Each end of our pool cleaner has a lid, and this part is the lid's outer rim and its catch. It swings up with the lid and must open by hand without tools. It may hit ladders with about 1 J.

Datum: the cleaner's middle, at floor level; the front end is −y. Heights hold at mid-width and fall sideways on a radius of about 1,200.

- Outline shared with the neighbours: half width 211, half length 185, arcs of 480 (sides), 700 (ends) and 62 (corners).
- Side rims end at y −91.8. The end panel's top edge is at z 198.1. The lid's edge lies about 15 mm inside the outline.
- Lid bosses for 2.9 mm screws: x ±139, y −160, top at z 214 there. Lid ribs support the rim's underside at z 226.
- Catch ledge on the end panel: 30 mm wide, front edge at y −183.6, underside at z 180.4, in a recess ±62 wide, down to z 171.

Sun, chlorine; 20,000 a year.

I make rim and catch in one ASA moulding, so the latch needs no spring or pin. The rim is a 2.5 mm shell with its top at z 228.5. It rests on the lid's ribs, which take knocks and the latch's pull, and two cupped bosses sink the screw heads.

The catch is a flat tab about 120 mm wide and 1.1 mm thick that hangs into the recess. A barb 24 mm wide reaches 1 mm under the ledge, with 0.5 mm of play in height. To open it, the tab is pulled outward by that 1 mm over a free length of about 18 mm. The strain is 1.5 × 1.1 × 1 / 18² = 0.5%, which ASA takes again and again, and the pull is some 15 N, easy for fingers. The barb's sloped underside lets the lid snap shut when it is pushed down.

The barb is an undercut, so the mould has one slide there. The rest draws upward.

The part in CadQuery (millimetres):

```python
"""End bumper."""

import math
import cadquery as cq

WALL = 2.5
DRAFT = 1
SEAM = 0.4  # gap between neighbouring covers
CLEAR = {2.9: 3.2, 3: 3.4, 3.5: 3.9, 4: 4.5, 4.2: 4.6, 5.5: 6}
ARCH_Z = -990
LAND, SPLIT, LIP = 228.5, 198.5, 190.5  # levels of the rim: top, seam, underside
RIM = (211, 185, 480, 700, 62)  # a plan: half width, half length, radius of sides, of ends, of corners
GROOVE = 15  # from the rim's outline to its seam with the lid
RIM_SEAM = 92
BUMPER_SCREW = (139, 160)
LATCH_X, LATCH_Y, LATCH_Z, LATCH_T, LATCH_CATCH = 60, 185.3, 177, 1.3, 1


def slope(angle):
    return math.tan(math.radians(angle))


def post(d, root, tip, at):
    """A round boss or core pin, pointing down: d across at its tip, wider at its root."""
    high = root - tip
    return cq.Workplane(obj=cq.Solid.makeCone(d / 2, d / 2 + high * slope(DRAFT), high, cq.Vector(*at, tip)))


def hole(d, start, end, at):
    return cq.Workplane("XY", origin=(*at, start)).circle(d / 2).extrude(end - start)


def prism(points, start, end):
    """A section in (y, z) carried from x = start to x = end."""
    return cq.Workplane("YZ", origin=(start, 0, 0)).polyline(points).close().extrude(end - start)


def quarter(plan, inset):
    """A quarter of a plan of tangent arcs: its ends, the ends of its corner, and the corner's middle."""
    x, y, side, end, corner = (v - inset for v in plan)
    cx, cy = x - corner, y - corner
    for _ in range(40):
        cx = x - side + math.sqrt((side - corner) ** 2 - cy**2)
        cy = y - end + math.sqrt((end - corner) ** 2 - cx**2)
    centre = cq.Vector(cx, cy)
    a, b = cq.Vector(cx - x + side, cy).normalized(), cq.Vector(cx, cy - y + end).normalized()
    return cq.Vector(x, 0), centre + a * corner, centre + (a + b).normalized() * corner, centre + b * corner, cq.Vector(0, y)


def outline(plan, inset=0):
    """A plan with bowed sides and ends and round corners."""
    side, a, m, b, end = quarter(plan, inset)

    def at(p, s, t):
        return cq.Vector(s * p.x, t * p.y)

    ring = [at(a, 1, -1), side, a, m, b, end]
    ring += [at(p, -1, 1) for p in (b, m, a)]
    ring += [at(p, -1, -1) for p in (side, a, m, b, end)]
    ring += [at(p, 1, -1) for p in (b, m, a)]
    return cq.Wire.assembleEdges([cq.Edge.makeThreePointArc(*ring[k:k + 3]) for k in range(0, 16, 2)])


def height(level, x):
    """The height of a level of the arch at x."""
    return ARCH_Z + math.sqrt((level - ARCH_Z) ** 2 - x * x)


def band(low, high):
    """The space between two levels of the arch."""
    return (
        cq.Workplane("YZ")
        .polyline([(-200, low), (200, low), (200, high), (-200, high)])
        .close()
        .revolve(24, (0, ARCH_Z), (1, ARCH_Z))
        .rotate((0, 0, ARCH_Z), (0, 1, ARCH_Z), -12)
    )


def loop(points, parts):
    """A smooth closed curve through the points, in equal parts."""
    count, step = len(points), len(points) // parts
    curve = cq.Edge.makeSpline(points, periodic=True, parameters=list(range(count + 1)))
    ways = [curve.tangentAt(k, mode="parameter") for k in range(0, count, step)]
    return cq.Wire.assembleEdges([
        cq.Edge.makeSpline(
            [points[(k * step + i) % count] for i in range(step + 1)],
            tangents=[ways[k], ways[(k + 1) % parts]],
            parameters=list(range(step + 1)),
        )
        for k in range(parts)
    ])


def rim_body(wall=0):
    """The bumper's face: nearly upright below, leaning in toward its top, and following the arch."""
    path = outline(RIM)
    spots = [(path.positionAt(k / 72), path.tangentAt(k / 72).cross(cq.Vector(0, 0, 1))) for k in range(72)]
    spots = [(p, n if n.dot(p) > 0 else n * -1) for p, n in spots]

    def tuck(up):
        return 0.012 * up + 0.15 * (up - 22 + math.hypot(up - 22, 10)) - 0.4

    rings = [
        [p - n * (wall + tuck(z + SPLIT - height(SPLIT, p.x) - LIP - 1.5)) + cq.Vector(0, 0, z) for p, n in spots]
        for z in range(152, 241, 11)
    ]
    return cq.Workplane(obj=cq.Solid.makeLoft([loop(ring, 12) for ring in rings]))


def rim_cap(wall=0):
    cap = rim_body(wall).intersect(band(120, LAND - wall))
    return cap if wall else cap.faces(">Z").edges().fillet(1.5)


def inside_groove():
    return cq.Workplane("XY").add(outline(RIM, GROOVE)).toPending().extrude(240 - 185).translate((0, 0, 185))


def bumper_foot():
    """The height at which the bumper's bosses stand on the lid."""
    return height(LAND, BUMPER_SCREW[0]) - 6.5


(x, y), foot = BUMPER_SCREW, bumper_foot()
beyond = cq.Workplane("XY").box(500, 400, 160, centered=(True, False, False)).translate((0, -RIM_SEAM - SEAM / 2, 100))
bumper = rim_cap().cut(beyond)
for room in (band(110, SPLIT), rim_cap(WALL), inside_groove()):
    bumper = bumper.cut(room)

# the latch tab hangs in the end panel's recess
low, high = LATCH_Z - 2, SPLIT + 3
wide = LATCH_X + (high - low) * slope(DRAFT)
sides = (
    cq.Workplane("XZ")
    .polyline([(-LATCH_X, low), (LATCH_X, low), (wide, high), (-wide, high)])
    .close()
    .extrude(210)
)
tab = (
    prism([
        (-LATCH_Y, LATCH_Z),
        (LATCH_T - LATCH_Y - 0.2, LATCH_Z),
        (LATCH_T - LATCH_Y, SPLIT - 1.5),
        (5 - LATCH_Y, SPLIT - 1.5),
        (5 - LATCH_Y, SPLIT + 0.5),
        (0.22 - LATCH_Y, SPLIT + 0.5),
    ], -70, 70)
    .intersect(sides)
    .cut(rim_body(WALL - 0.5))
)
inner, tip = 0.8 - LATCH_Y, LATCH_T + SEAM + LATCH_CATCH - LATCH_Y
catch = prism([
    (inner, LATCH_Z + 0.2),
    (tip - 1.5, LATCH_Z + 0.2),
    (tip, LATCH_Z + 2.3),
    (tip, LATCH_Z + 2.9),
    (inner, LATCH_Z + 2.9),
], -12, 12)
bumper = bumper.union(tab).union(catch)

for s in (-1, 1):
    at = (s * x, -y)
    bumper = (
        bumper.union(post(8, LAND, foot, at).intersect(band(200, LAND - 1)))
        .cut(post(6, LAND, foot + 2.5, at))
        .cut(hole(CLEAR[2.9], foot - 1, foot + 3, at))
    )

result = bumper
```
